Two screened cables lie side by side on an earthed steel shelf. This part holds their bared braids in electrical contact with it.

- Each cable measures 6 to 7.5 mm, and the two may differ. They leave 9.25 mm to either side of the clamp's centre, and can be led in by a millimetre or so.
- One M3 thread in the shelf, midway between the cables, is the only fixing. Its pan-head screw has a 5.6 mm head and is driven from above.
- Room, from that screw: 14 mm to each side, 8 mm forward and 6 mm rearward along the cables, and 12.8 mm up to a cover.
- It must keep pressing for years without crushing the cable. Ties elsewhere take the cables' pull.
- Surroundings are dry, indoors.
- With 24 per panel and 20,000 panels, 480,000 are needed a year.

Two cables of different size under one screw need separate springs. The clamp is one strip of stainless spring steel 301, 0.3 thick and 10 wide, with a flat middle for the screw and a tall arch on each side.

Each arch is 4.7 wide inside, so a 6 mm cable spreads it by 1.3 and a 7.5 mm one by 2.8. Its legs then grip the braid from both sides. The outer leg ends in a flare 2.6 above the shelf. As the screw goes home, the flare rides onto the cable and then presses it on the shelf.

The arches stand 10.8 high, 2 under the cover. That height gives the legs length to bend. Even so, I estimate about 1,210 MPa with a 7.5 mm cable, for a strip that yields at 1,330, so this case must be tested.

A progressive die forms it with inner radii of 1.2 and 2, four thicknesses or more, and tumbling removes the burrs that could cut the braid.

The model, in CadQuery:

```python
"""Cable clamp."""

from math import radians, tan
import cadquery as cq

CLAMP_T, CLAMP_W, CLAMP_R, ARCH_R = 0.3, 10, 1.2, 2
ARCH_IN, ARCH_TOP, ARCH_H = 5.5, 5, 10.5  # screwed home, an arch springs open over a cable of 6 to 7.5, and grips its braid from both sides
LEAD_IN_Z, LEAD_IN, ARCH_END = 4, 40, 2.6  # the outer leg's flared end rides onto the cable, and presses it on the shelf
M3_HOLE = 3.4


def slope(degrees):
    return tan(radians(degrees))


ARCH_Z, ARCH_OUT = ARCH_H + CLAMP_T / 2, ARCH_IN + ARCH_TOP
HALF_CLAMP = [(ARCH_IN, CLAMP_T / 2, CLAMP_R), (ARCH_IN, ARCH_Z, ARCH_R), (ARCH_OUT, ARCH_Z, ARCH_R), (ARCH_OUT, LEAD_IN_Z, CLAMP_R),
              (ARCH_OUT + (LEAD_IN_Z - ARCH_END) / slope(LEAD_IN), ARCH_END)]
CLAMP_LINE = [(-u, *rest) for u, *rest in HALF_CLAMP[::-1]] + HALF_CLAMP


def section(line, thickness):
    """The section of a sheet that is bent along a middle line."""
    outline = cq.Workplane("XZ")
    # up one side of the sheet, and back along the other
    for side, go_to_start in ((line, cq.Workplane.moveTo), (line[::-1], cq.Workplane.lineTo)):
        points = [cq.Vector(*p[:2]) for p in side]
        ways = [(q - p).normalized() for p, q in zip(points, points[1:])]
        offsets = [cq.Vector(-way.y, way.x) * (thickness / 2) for way in ways]

        start = points[0] + offsets[0]
        outline = go_to_start(outline, start.x, start.y)
        for i in range(1, len(points) - 1):
            setback = (side[i][2] + thickness / 2) * tan(ways[i - 1].getAngle(ways[i]) / 2)
            bend_start = points[i] - ways[i - 1] * setback + offsets[i - 1]
            bend_end = points[i] + ways[i] * setback + offsets[i]
            outline = (
                outline.lineTo(bend_start.x, bend_start.y)
                .tangentArcPoint((bend_end.x, bend_end.y), relative=False)
            )
        end = points[-1] + offsets[-1]
        outline = outline.lineTo(end.x, end.y)
    return outline.close()


clamp = (
    section(CLAMP_LINE, CLAMP_T)
    .extrude(CLAMP_W / 2, both=True)
    .cut(cq.Workplane("XY").circle(M3_HOLE / 2).extrude(CLAMP_T, both=True))
)

result = clamp
```
